- Takes the upward pull of a hatch's grip and passes it into the soft foam roof above.
- Datum: the grip's centre, on the plate's underside.
- The grip is 2 mm thick across the aircraft and 15 mm wide fore and aft; it passes upward through the plate.
- Its foot, 21 mm long fore and aft, bears on the underside.
- The plate is glued to a flat foam seat, 1.5 mm above the datum. The foam over the seat is 10 mm thick in the middle and thins to 3.4 mm at 50 mm to either side.
- Pull: 24 N at most.
- Make 6,000 a year, as light as possible.

Under the foot alone the foam would tear, so the load needs area. I laser-cut a lozenge from 1.5 mm plywood: light, stiff, easy to glue, and no tool to pay for. It is 100 mm long across the aircraft and 22 mm wide over its middle 24 mm, which covers the 21 mm foot. From there it tapers to 8 mm at the ends, where the foam is thin and the load small.

The slot is 2.3 x 15.3 mm, with 0.3 mm of play. It leaves 3.35 mm of wood at each end, and that is the weak section. If only the middle 24 mm bears, the foam sees 24 / 493 = 0.05 MPa and the wood about 29 MPa. The face grain must run along the 100 mm, and the cutting order must say so: the other way round only the middle ply, a third of the thickness, carries the bend, with a ninth of the section modulus, and the plate breaks at the slot. Load that reaches farther out bends the plate more, so I want a pull test.

The model, in build123d:

```python
"""Tab plate. The tab's foot bears on it, and it on the hatch's roof.

x runs across the aircraft, y forward, z up. The brief's datum, the grip's centre on the underside, is at (0, 157, 0).
"""

from build123d import *

THIN_PLY = 1.5
TAB_Y = 157
TAB_W = 15
TAB_T = 2
TAB_PLATE = [(12, 11), (50, 4)]  # a quarter of the plate that spreads the tab's pull under the roof
PLY_PLAY = 0.3


def both(points):
    """A closed outline from its right half."""
    return [*points, *[(-x, y) for x, y in reversed(points) if x]]


def outline(points, plane=Plane.XY, radius=0):
    """A polygon on a plane, facing the way the plane does."""
    turn = sum(a[0] * b[1] - b[0] * a[1] for a, b in zip(points, [*points[1:], points[0]]))
    with BuildSketch(plane) as sketch:
        Polygon(*(points if turn > 0 else points[::-1]), align=None)
        if radius:
            fillet(sketch.vertices(), radius)
    return sketch.sketch


def pad(x, y, size, z, radius=0, frame=Location()):
    """A level rectangle about x and y at height z."""
    with BuildSketch(Plane(frame * Pos(x, y, z))) as sketch:
        RectangleRounded(*size, radius) if radius else Rectangle(*size)
    return sketch.sketch


def tab_plate_plan(z):
    return outline(both([*[(x, TAB_Y + y) for x, y in TAB_PLATE], *[(x, TAB_Y - y) for x, y in TAB_PLATE[::-1]]]), Plane.XY.offset(z), 2)


with BuildPart() as plate:
    extrude(tab_plate_plan(0), amount=THIN_PLY)
    extrude(pad(0, TAB_Y, (TAB_T + PLY_PLAY, TAB_W + PLY_PLAY), 0), amount=THIN_PLY, mode=Mode.SUBTRACT)

result = plate.part
```
